Two of these, 240 a year, stop a robot's linkage from folding flat when its control fails: each stands on an iron seat about 50 square, left as cast, which falls 1.5 degrees to both sides of its middle line, with an M8 thread 16 deep in its middle, and is struck on top by a round iron eye of 46 radius and 58 width. The eye's underside is flat for 10 along the arm, and the middle of that flat meets one tube 4 off its axis and the other 9 off. Its top must stand 35 above the seat. It must bear a slow push of 50 kN unharmed, but in a crash absorb 1.7 kJ within 21 mm and keep the force under 130 kN, after which it is replaced; the place is dusty, and rubber that springs back isn't wanted.

A short aluminium tube does both jobs: it is stiff up to its yield and then folds at a fairly even force. I take 40 outside and 32.5 inside, which is 427 mm². Spread over the whole rim, a 50 kN push is then 117 MPa in the wall, and 160 on the rim itself, where the 0.5 edge breaks leave 313 mm², against a yield of about 214 for 6063-T6.

That takes a flat face at both ends. The eye's own flat covers only about 60 mm² of the rim, which makes some 800 MPa there and dents the tube, and the sloping seat doesn't bear evenly either. So I ask the designer of the rod that carries the eyes for a foot on each, cast with 4 to spare and milled flat, 46 from the eye's axis and centred under it, 66 long along the arm and 44 wide. At that length it still covers the whole rim when the eye moves some 10 along the arm in a crash. Of the arm's designer I ask that the seat be cast 4 higher and milled flat to its present height under the whole tube, which so keeps its 35. The rod stays parallel to the arm, so foot and seat meet the tube's square ends flat, and it bears the 50 kN at the 117 and 160 MPa above. Without both changes it doesn't.

I estimate a mean folding force of 103 kN, so 1.7 kJ needs 17 mm of the 21. This has to be proved on a press, with one tube from each bar, because the alloy's strength decides it.

A 4 thick floor with a 9 hole lets one M8 hold the tube from inside. The screw's head ends 12 above the seat, and the folded tube still stands about 18, so the eye doesn't reach it. The tube is turned and bored from bar in one piece; a die wouldn't pay for so few.

The part in CadQuery (millimetres):

```python
"""Arm buffer."""

import cadquery as cq

BREAK = 0.5
CLEAR = {3: 3.4, 4: 4.5, 5: 5.5, 6: 6.6, 8: 9, 10: 11, 12: 13.5, 16: 17.5, 20: 22}
ARM_BUFFER = 35
BUFFER_D, BUFFER_BORE, BUFFER_FLOOR, BUFFER_SCREW = 40, 32.5, 4, (8, 16)

high = ARM_BUFFER

buffer = (
    cq.Workplane("XY")
    .circle(BUFFER_D / 2)
    .extrude(high)
    .faces("<Z")
    .edges()
    .chamfer(BREAK)
    .faces(">Z")
    .workplane()
    .hole(BUFFER_BORE, high - BUFFER_FLOOR)
    .faces(">Z")
    .edges()
    .chamfer(BREAK)
    .faces(">Z")
    .workplane()
    .hole(CLEAR[BUFFER_SCREW[0]])
)

result = buffer
```
